- Make the socket in which a robot tool changer locks a tool's spigot. Depths count from the coupling face.
- Spigot: 56 mm diameter, 12 mm long, with a 1 mm chamfer at its end. A 75 mm tool plate bears on the face.
- Three 8 mm balls at 0°, 120° and 240°, 6 mm deep, move 2.7 mm inward from flush. They must stay in without a tool.
- A cam ring with a 65.9 mm bore turns round the cup, 3.6 to 8.4 mm deep. It presses each ball with 1,000 N; together they clamp the tool with 3,000 N.
- Body: 65.4 mm pocket, floor 17 mm deep; M4 threads at radius 24 mm, ±45° and ±148°; 5 mm pins, 3 mm proud, at radius 28.7 mm, 58° and 226°.
- Six soft nozzles, 7.5 mm with 8.4 x 1 mm flanges, in pairs 14 mm apart on lines 22.5 mm out at 0° and ±90°. Each takes air from a 3.5 mm hole in the body.
- Covers leave a 68.5 mm opening; passage 36 mm.
- 100 Nm must not part the faces. 400 yearly.

The balls bear on small areas of their seats, so the cup is 420 stainless: turned, milled, hardened to 52 HRC and ground. It has no threads to harden; the screws pass through into the body.

Bending sets the rim. A tool tips about the face's edge, 67.4 mm across inside its chamfer, so 100 Nm needs 100 / 0.0337 = 2,970 N, only just less than the 3,000 N of clamp. The cam ring is stiff: laid out for just that clamp, it loses a quarter of its force to 0.05 mm of wear or tolerance, and the faces then part at 2,250 x 0.0337 = 76 Nm. The covers leave no room for a wider rim, so the ring's designer is asked to lay out its locking ramps 0.05 mm further in, with the bore between them still at 65.9 mm. This bends the same ring 0.25 mm instead of 0.2 mm. It then presses each ball with 1,250 N, and still with 1,000 N after 0.05 mm of wear, which holds 3,000 x 0.0337 = 101 Nm. Ring, drive and ball seats must be checked for 1,500 N a ball, which 0.05 mm the other way gives. The 68 mm rim also overhangs the cam ring and keeps it down.

Below the rim, the outside is 65.2 mm, which leaves a 4.6 mm wall round the bore. The ball seats are drilled 8.05 mm from outside and stop 0.25 mm short of the bore. The mouth there is only 7.8 mm, and this lip holds the ball when no tool is present. It stops the ball 2.86 mm in, clear of the 2.75 mm to which the ring then pushes it, and of 0.05 mm of tolerance. A 0.3 mm lip would stop it at 2.81 mm, which leaves only 0.01 mm.

The floor is 5 mm thick. Screw heads sink 3 mm into it, clear of the spigot, with 2 mm left beneath them. Nozzle seats are 2.5 mm deep, with an undercut for the flange. A chamfer 2.2 mm wide and 1.5 mm deep guides the spigot in.

The model, in OpenSCAD:

```openscad
// Cup.

$fn = 96;
EPS = 0.01;

function polar(radius, angle, centre = [0, 0]) = centre + radius * [cos(angle), sin(angle)];

function both_sides(points) = [for (p = points, side = [-1, 1]) [p.x, side * p.y]];

function arc(centre, radius, start, end, steps = 24) =
    [for (i = [0:steps]) polar(radius, start + (end - start) * i / steps, centre)];

FACE_Z = 49.45;  // coupling face
BORE = 36;
M4_CLEAR = 4.5;

// takes the tool plate's spigot, 56 x 12, with three 90 degree niches
RIM_D = 68;
CUP_BORE = 56;
CUP_DEPTH = 12;
CUP_FLOOR = 5;
ENTRY = [2.2, 1.5];
CUP_EDGE = 0.3;
CUP_ROOT = 0.9;

// the cam ring runs here
TRACK_D = 65.2;
CUP_LEAD = 0.5;
RUN_OUT_R = 0.5;
RUN_OUT_DEPTH = 0.6;

FLOOR_Z = FACE_Z - CUP_DEPTH;
SEAT_Z = FLOOR_Z - CUP_FLOOR;
CUP_SCREWS = both_sides([polar(24, 45), polar(24, 148)]);
CUP_SINK_D = 7.3;
CUP_SINK = 3;
DOWELS = [polar(28.7, 58), polar(28.7, 226)];  // one round, one diamond
DOWEL_D = 5;
DOWEL_HOLE = 3.4;
DOWEL_PLAY = 0.04;
DOWEL_MOUTH = 5.5;
BALL_SEAT = 8.05;
BALL_MOUTH = 7.8;
BALL_ANGLES = [0, 120, 240];
BALL_Z = FACE_Z - CUP_DEPTH / 2;
BALL_LIP = 0.25;  // stops the balls 2.86 in, clear of the ring's push
PORT_SIDES = [-90, 0, 90];
PORT_PITCH = 14;
RISER_AT = 22.5;
RISER_D = 3.5;
RISERS = [for (a = PORT_SIDES, s = [-1, 1]) polar(s * PORT_PITCH / 2, a + 90, polar(RISER_AT, a))];
NOZZLE_D = 7.5;
NOZZLE_IN = 2.5;
UNDERCUT_D = 8.4;
UNDERCUT_H = 1;
RING_T = 4.8;
RING_PLAY = 0.05;
RING_Z = BALL_Z - RING_T / 2;
RIM_Z = RING_Z + RING_T + 2 * RING_PLAY;

bore = CUP_BORE / 2;
track = TRACK_D / 2;
rim = RIM_D / 2;

// Holes that go down from height z.
module drilled(points, z, diameter, depth) {
    for (p = points)
        translate([p.x, p.y, z - depth])
            cylinder(d = diameter, h = depth);
}

// A 90 degree lead-in at the mouths of holes that open downwards at height z.
module bevelled_below(points, z, mouth) {
    for (p = points)
        translate([p.x, p.y, z - EPS])
            cylinder(r1 = mouth / 2 + EPS, r2 = mouth / 2 - 1, h = 1 + EPS);
}

module profile() {
    polygon(concat(
        [
            [BORE / 2, SEAT_Z],
            [track - CUP_LEAD, SEAT_Z],
            [track, SEAT_Z + CUP_LEAD],
            [track, RIM_Z - 2 * RUN_OUT_R]
        ],
        // run-out groove under the rim
        arc([track - RUN_OUT_DEPTH + RUN_OUT_R, RIM_Z - RUN_OUT_R], RUN_OUT_R, 270, 90),
        [
            [rim, RIM_Z],
            [rim, FACE_Z - CUP_EDGE],
            [rim - CUP_EDGE, FACE_Z],
            [bore + ENTRY[0], FACE_Z],
            [bore, FACE_Z - ENTRY[1]]
        ],
        // root fillet
        arc([bore - CUP_ROOT, FLOOR_Z + CUP_ROOT], CUP_ROOT, 0, -90),
        [
            [BORE / 2 + CUP_EDGE, FLOOR_Z],
            [BORE / 2, FLOOR_Z - CUP_EDGE]
        ]
    ));
}

module ball_seats() {
    for (a = BALL_ANGLES)
        rotate([0, 0, a])
            translate([rim + EPS, 0, BALL_Z])
                rotate([0, -90, 0]) {
                    cylinder(d = BALL_SEAT, h = rim - bore - BALL_LIP + EPS);
                    cylinder(d = BALL_MOUTH, h = rim - bore + 1 + EPS);
                }
}

module cup() {
    difference() {
        rotate_extrude($fn = 240) profile();

        drilled(CUP_SCREWS, FLOOR_Z, M4_CLEAR, CUP_FLOOR + EPS);
        drilled(CUP_SCREWS, FACE_Z, CUP_SINK_D, CUP_DEPTH + CUP_SINK);
        drilled(RISERS, FLOOR_Z, RISER_D, CUP_FLOOR + EPS);
        drilled(RISERS, FACE_Z, NOZZLE_D, CUP_DEPTH + NOZZLE_IN);
        drilled(RISERS, FLOOR_Z - NOZZLE_IN + UNDERCUT_H, UNDERCUT_D, UNDERCUT_H);
        drilled(DOWELS, SEAT_Z + DOWEL_HOLE, DOWEL_D + DOWEL_PLAY, DOWEL_HOLE + EPS);
        bevelled_below(DOWELS, SEAT_Z, DOWEL_MOUTH);
        ball_seats();
    }
}

cup();
```
